Inside a servo actuator, one plate separates gears from electronics and locates both. y is up from the middle, z rearwards from the actuator's mounting face.

- Housings: clamp the plate between z 41.35 and 48, and earth through it. The rear one's register is 26 mm wide, round ends centred on y ±15.4, and starts at z 42.1; in front of it a 1 mm O-ring lies round the plate's edge and seals the seam.
- First gear wheel: 23.76 mm across on y 0, z 41 to 44; its shaft's rear bearing is 3 × 7 × 3 mm, from z 44.4.
- Motor: face at z 48, on y 13.5; 10 mm pilot, with a pinion reaching forward from it to z 41; three M2 screws on an 8.5 mm radius.
- Bearing bridge: on the front face; M2.5 screws at (±4.4, −23), 2 mm dowels at (±9.5, −13).
- Output shaft: 5 mm, on y −15.4, ending at z 46.6 in a 9 mm magnet holder.
- Sensor board: front face at z 53, M2 screws at (±8.2, −20.2).
- Board carrier: two soles 4 × 7 mm at (±6.5, −2), M2 screws through them.
- 300 a year.

Gear centres depend on this plate, so the rim, bearing seat, motor's pilot bore and dowel holes are machined in one set-up from the gear side. The posts and the motor's face follow from the other side.

The wheel sits in a 24.3 mm recess, which leaves a rim only 0.8 mm thick at the sides. The carrier's M2 threads have 3.1 mm of metal. Both speak for 7075-T6 over a softer alloy.

The deck behind the wheel is 3.6 mm thick. Motor screw heads sink into counterbores and end level with it, 0.4 mm from the wheel. A 10 mm recess on each side of the output hole leaves a 1.7 mm web, with a 5.4 mm way for the shaft and 0.5 mm of air in front of the magnet holder.

Two 5 mm posts, in one piece with the plate, set the sensor board's distance. Shallow pockets, 0.5 mm deep, locate the carrier's soles. The whole plate is chromated, so every clamped face conducts.

The part in build123d (millimetres):

```python
"""Middle plate."""

from math import acos, cos, degrees, pi, radians, sin, tan
from typing import NamedTuple
from build123d import *

class Gear(NamedTuple):
    module: float
    teeth: int
    shift: float
    backlash: float
    pressure_angle: float = 20

    @property
    def pitch_d(self):
        return self.module * self.teeth

    @property
    def tip_d(self):
        return self.module * (self.teeth + 2 + 2 * self.shift)

    @property
    def root_d(self):
        return self.module * (self.teeth - 2.5 + 2 * self.shift)

    @property
    def base_d(self):
        return self.pitch_d * cos(radians(self.pressure_angle))

    def half_tooth(self, radius):
        """Half the angle that an involute tooth spans at a radius, in degrees."""
        angle, roll = radians(self.pressure_angle), acos(min(self.base_d / 2 / radius, 1))
        thickness = self.module * (pi / 2 + 2 * self.shift * tan(angle)) - self.backlash
        return degrees(thickness / self.pitch_d + tan(angle) - angle - tan(roll) + roll)


class Bearing(NamedTuple):
    bore: float
    outside: float
    width: float
    tight: float = 0.01

    @property
    def seat(self):
        return self.outside - self.tight


def polar(radius, angle, x=0, y=0):
    return x + radius * cos(radians(angle)), y + radius * sin(radians(angle))


def pair(x, y):
    return [(-x, y), (x, y)]


LEAD_IN = 0.3
M2, M2_CLEAR, M2_COUNTERBORE = 2, 2.2, 4.2
M25_CLEAR = 2.7
POINT_ANGLE = 140
GLAND_DEPTH = 0.75
CASE_END_Z = 42
SEAM_W = 0.1  # the housings close on the middle plate
HOUSING_Z = CASE_END_Z + SEAM_W
PINION_1, WHEEL_1 = Gear(0.3, 12, 0.4, 0.015), Gear(0.3, 78, -0.4, 0.035)
PINION_4, WHEEL_4 = Gear(0.7, 13, 0.3, 0.015), Gear(0.7, 31, -0.3, 0.015)  # under 0.5 deg of backlash, with the bearings' play
OUTPUT_Y = -(PINION_4.pitch_d + WHEEL_4.pitch_d) / 2  # clusters 1 and 3 stand in line at Y = 0
MOTOR_Y = (PINION_1.pitch_d + WHEEL_1.pitch_d) / 2
B695, B684, B683 = Bearing(5, 13, 4), Bearing(4, 9, 4), Bearing(3, 7, 3)  # seats N6, clearance C3
HK0709 = Bearing(7, 11, 9, 0.02)
HK0606 = Bearing(6, 10, 6, 0.02)
PLATE_Z, DECK_Z, PLATE_END_Z = HOUSING_Z - GLAND_DEPTH, 44.4, 48
PLATE_W = 26
PLATE_PLAY = 0.06
RELIEF_DEPTH = 0.5  # behind each bearing, so that its shoulder touches the outer ring only
RELIEF_D = {B695: 10, B684: 7, B683: 5.5, HK0606: 7, HK0709: 10}
WHEEL_ROOM_D = 24.3
SHAFT_WAY_D = 5.4
BRIDGE_SCREWS = pair(4.4, -23)
DOWELS = pair(9.5, -13)
DOWEL_D = 2
DOWEL_HOLE_DEPTH = 4
MOTOR_PILOT_D = 10
MOTOR_SCREWS = [polar(8.5, angle) for angle in (90, 210, 330)]
MOTOR_SCREW_Z = DECK_Z + M2
SHAFT_END_Z = 46.6
HOLDER_ROOM_D = 10
POST_D, POST_H, POST_HOLE_DEPTH, POSTS = 4, 5, 5.6, pair(8.2, -4.8)  # leaves 1 mm between magnet and sensor
SENSOR_Z = PLATE_END_Z + POST_H
BOARD_H = 27
BOARD_Y = -12
FOOT_W = 17
FOOT_H = 7
FOOT_R = 2
FOOT_SUNK = 0.5
FOOT_PLAY = 0.1
FOOT_SCREW_X = FOOT_W / 2 - FOOT_R
FOOT_Y, FOOT_Z = BOARD_Y + (BOARD_H - FOOT_H) / 2, PLATE_END_Z - FOOT_SUNK


def level(z):
    return Plane.XY.offset(z)


def oval(width, low=OUTPUT_Y, high=-OUTPUT_Y):
    """An upright slot between two centres."""
    with BuildSketch() as outline:
        with Locations((0, (low + high) / 2)):
            SlotCenterToCenter(high - low, width, rotation=90)
    return outline.sketch


def half_section(points):
    """(radius, z) points, to be revolved about Z."""
    with BuildSketch(Plane.XZ) as section:
        with BuildLine():
            Polyline(*points, close=True)
        make_face()
    return section.sketch


def cut_round(points, places):
    """Takes a turned shape out at each (x, y)."""
    with BuildPart(mode=Mode.PRIVATE) as cutter:
        revolve(half_section(points), Axis.Z)
    with Locations(*places):
        add(cutter.part, mode=Mode.SUBTRACT)


def cut_bore(places, diameter, mouth, floor, lead_in=0):
    r, way = diameter / 2, 1 if floor > mouth else -1
    rim = [(r + lead_in, mouth), (r, mouth + way * lead_in)] if lead_in else [(r, mouth)]
    cut_round([(0, mouth), *rim, (r, floor), (0, floor)], places)


def cut_blind_hole(places, diameter, mouth, floor, drill=None):
    """A hole that ends in the drill's point."""
    r, point_r, way = diameter / 2, (drill or diameter) / 2, 1 if floor > mouth else -1
    tip = floor + way * point_r / tan(radians(POINT_ANGLE / 2))
    cut_round(list(dict.fromkeys([(0, mouth), (r, mouth), (r, floor), (point_r, floor), (0, tip)])), places)


def cut_bearing_seat(bearing, y, mouth, way, relief_to=None):
    shoulder = mouth + way * bearing.width
    cut_bore([(0, y)], bearing.seat, mouth, shoulder, LEAD_IN)
    cut_bore([(0, y)], RELIEF_D[bearing], shoulder, relief_to or shoulder + way * RELIEF_DEPTH)


def shifted(places, y):
    return [(px, py + y) for px, py in places]


def sole_outlines(play=0):
    """The carrier's foot stands on two soles, one on each side of the first shaft's bearing."""
    straight = FOOT_H / 2 - FOOT_R
    return [Pos(x, y) * oval(2 * FOOT_R + play, -straight, straight) for x, y in pair(FOOT_SCREW_X, FOOT_Y)]


# gear deck and motor mount, clamped between the housings, which it lines up and bonds
with BuildPart() as plate:
    extrude(level(PLATE_Z) * oval(PLATE_W - PLATE_PLAY), PLATE_END_Z - PLATE_Z)
    chamfer(plate.faces().sort_by(Axis.Z)[-1].edges(), LEAD_IN)
    with BuildSketch(level(PLATE_END_Z)):
        with Locations(*shifted(POSTS, OUTPUT_Y)):
            Circle(POST_D / 2)
    extrude(amount=POST_H)
    cut_blind_hole(shifted(POSTS, OUTPUT_Y), M2, SENSOR_Z, SENSOR_Z - POST_HOLE_DEPTH, drill=1.6)
    cut_bore([(0, 0)], WHEEL_ROOM_D, PLATE_Z, DECK_Z)
    cut_bearing_seat(B683, 0, DECK_Z, 1, PLATE_END_Z)
    cut_bore([(0, OUTPUT_Y)], HOLDER_ROOM_D, PLATE_Z, DECK_Z)
    cut_bore([(0, OUTPUT_Y)], SHAFT_WAY_D, DECK_Z, PLATE_END_Z)
    cut_bore([(0, OUTPUT_Y)], HOLDER_ROOM_D, PLATE_END_Z, SHAFT_END_Z - RELIEF_DEPTH)
    cut_bore([(0, MOTOR_Y)], MOTOR_PILOT_D, PLATE_END_Z, PLATE_Z, LEAD_IN)
    cut_bore(shifted(MOTOR_SCREWS, MOTOR_Y), M2_COUNTERBORE, PLATE_Z, MOTOR_SCREW_Z)
    cut_bore(shifted(MOTOR_SCREWS, MOTOR_Y), M2_CLEAR, MOTOR_SCREW_Z, PLATE_END_Z)
    cut_bore(BRIDGE_SCREWS, M25_CLEAR, PLATE_Z, PLATE_END_Z)
    cut_blind_hole(DOWELS, DOWEL_D, PLATE_Z, PLATE_Z + DOWEL_HOLE_DEPTH)
    for pocket in sole_outlines(FOOT_PLAY):
        extrude(level(FOOT_Z) * pocket, FOOT_SUNK, mode=Mode.SUBTRACT)
    cut_bore(pair(FOOT_SCREW_X, FOOT_Y), M2, FOOT_Z, DECK_Z)

result = plate.part
```
